A tool holder must keep its angle while it sits in a gripper fork; this piece sees to that by entering the holder's drive slot. Measure from the holder's axis, and from the middle plane of its groove.
- Slot: 16.1 mm wide, floor at 16.3 mm; the flange's edge is at 23 mm. The holder slides on radially.
- The fork offers a seat 15.95 mm wide that ends at 42 mm with 3.5 mm corner radii. Its face lies 0.5 mm to the taper side of the middle plane.
- An M4 x 10 screw comes through the fork at 35.5 mm. With its lock washer, its head bears 4.2 mm from the middle plane, on the side away from the taper.
- The spindle's drive lug enters the same slot from the taper side, and the fork swings past it. The gauge line is 13.6 mm from the middle plane; keep at least 8 mm free to it.
- A million entries, with coolant. 1,500 a year.

Holders slide over it a million times, so it is 42CrMo4, milled from flat bar, hardened at the nose and ground to width.

At 15.9 mm it has 0.1 mm a side in the slot. The nose stops at 17 mm, 0.7 mm short of the slot's floor, and reaches 6 mm into the flange. Chamfers of 1 mm at its corners lead the slot on.

Thickness is a trade between thread and room. At 4.5 mm the M4 screw gets a full diameter of thread, and the underside lies 5 mm from the middle plane, which leaves 8.6 mm to the gauge line. The screw spoils that: it goes 5.3 mm past the seat's face, so its tip stands 0.8 mm out of the key and leaves only 7.8 mm, 0.2 mm too little. Grind the screw to 9 mm before it is fitted; it then ends inside the key, with 4.3 mm in the thread. The nose is only 2.5 mm thick and rises to full thickness along a 30° bevel, to give the drive lug more room as the fork swings.

The back corners are cut off by 3.5 mm, so they clear the radii in the seat.

The model, in OpenSCAD:

```openscad
// Key. y is measured from the holder's axis. z = 0 is the face on the fork's seat,
// 0.5 mm to the taper side of the groove's middle plane, and z points to the taper.

$fn = 96;

FLANK = 30;
KEY_SCREW_Y = 35.5;
KEY_W = 15.9;
KEY_NOSE_Y = 17;
KEY_LEAD = 1;
KEY_END_Y = 42;
KEY_T = 4.5;
KEY_NOSE_T = 2.5;
SEAT_R = 3.5;
KEY_THREAD = 4;
eps = 0.01;

module key_outline() {
    x = KEY_W / 2;
    polygon([
        [x - KEY_LEAD, KEY_NOSE_Y],
        [x, KEY_NOSE_Y + KEY_LEAD],
        [x, KEY_END_Y - SEAT_R],
        [x - SEAT_R, KEY_END_Y],
        [-x + SEAT_R, KEY_END_Y],
        [-x, KEY_END_Y - SEAT_R],
        [-x, KEY_NOSE_Y + KEY_LEAD],
        [-x + KEY_LEAD, KEY_NOSE_Y]
    ]);
}

module key() {
    difference() {
        linear_extrude(KEY_T) key_outline();

        // the bevel swings past the spindle's drive lug
        translate([0, KEY_NOSE_Y, KEY_NOSE_T])
            rotate([FLANK, 0, 0])
                translate([-KEY_W / 2 - 1, -KEY_T, 0])
                    cube([KEY_W + 2, 3 * KEY_T, KEY_T]);

        translate([0, KEY_SCREW_Y, -eps])
            cylinder(h = KEY_T + 2 * eps, r = KEY_THREAD / 2);
    }
}

key();
```
